On a forklift's carriage, a fork frame hangs from a bar and slides 95 mm to either side. Its lower part leans on this cross member. Sizes are in mm from the member's middle; 20 a year.

- It is welded across the front edges of two upright plates, 25 thick and 120 high there, with inner faces at x ±235.
- Two plastic pads, 120 × 90, are screwed to its front at x ±250, with M8 screws 35 to either side of each pad's middle. One pad may press with 39 kN.
- Each pad has an upright grease slot, 16 × 60, in its middle. It must be greased from below with the frame in place.
- Two hooks on the frame, 68 wide and centred at x ±400, reach over the member and catch behind it. They must hold at full side travel, with up to 13 kN each if the fork tips catch on something.

Pad thrust goes almost straight into the plates behind, so the hooks decide the section. At full travel a hook pulls at x 495, 235 mm outside the plate. That is 13 kN × 235 mm = 3.1 kN m. On a 120 × 40 mm bar it gives about 95 N/mm², comfortable for S355.

The bar is 1,080 mm long. A hook's outer edge travels to x 529, so it always has steel behind it. Flat bar of this size needs only sawing and drilling, and its 120 mm height matches the plates.

The M8 pad threads are blind, 18 mm deep. For the grease, an M6 nipple thread in the lower edge leads to a 4 mm hole. A 5 mm hole from the front face meets it, 20 mm below the pad's middle, and so opens inside the slot.

The part in CadQuery (millimetres):

```python
"""Thrust beam. The origin is the middle of its rear face; y points down, z to the front."""

import cadquery as cq

SIDES = (-1, 1)
PITCH = {6: 1, 8: 1.25}
BEAM = (120, 40)
BEAM_HALF = 540
PAD_X = 250
PAD_HOLES = (-35, 35)
GREASE_D = 4
GREASE_AT = 20


def tapped(body, points, d, depth):
    """Blind threads, with the tap drill three pitches deeper."""
    drill = round((d - PITCH[d]) * 20) / 20
    return (
        body.pushPoints(points).hole(d, depth)
        .pushPoints(points).hole(drill, depth + 3 * PITCH[d])
    )


beam = cq.Workplane("XY").box(2 * BEAM_HALF, BEAM[0], BEAM[1], centered=(True, True, False))

# front face: pad screws and grease outlets
beam = beam.copyWorkplane(cq.Workplane("XY", origin=(0, 0, BEAM[1])))
beam = tapped(beam, [(s * PAD_X + x, 0) for s in SIDES for x in PAD_HOLES], 8, 18)
beam = beam.pushPoints([(s * PAD_X, GREASE_AT) for s in SIDES]).hole(GREASE_D + 1, BEAM[1] / 2 + 3)

# lower face: grease nipples and their channels (local x is z, local y is x)
nipples = [(0, s * PAD_X) for s in SIDES]
beam = beam.copyWorkplane(cq.Workplane("ZX", origin=(0, BEAM[0] / 2, BEAM[1] / 2)))
beam = tapped(beam, nipples, 6, 8)
beam = beam.pushPoints(nipples).hole(GREASE_D, BEAM[0] / 2 - GREASE_AT)

result = beam
```
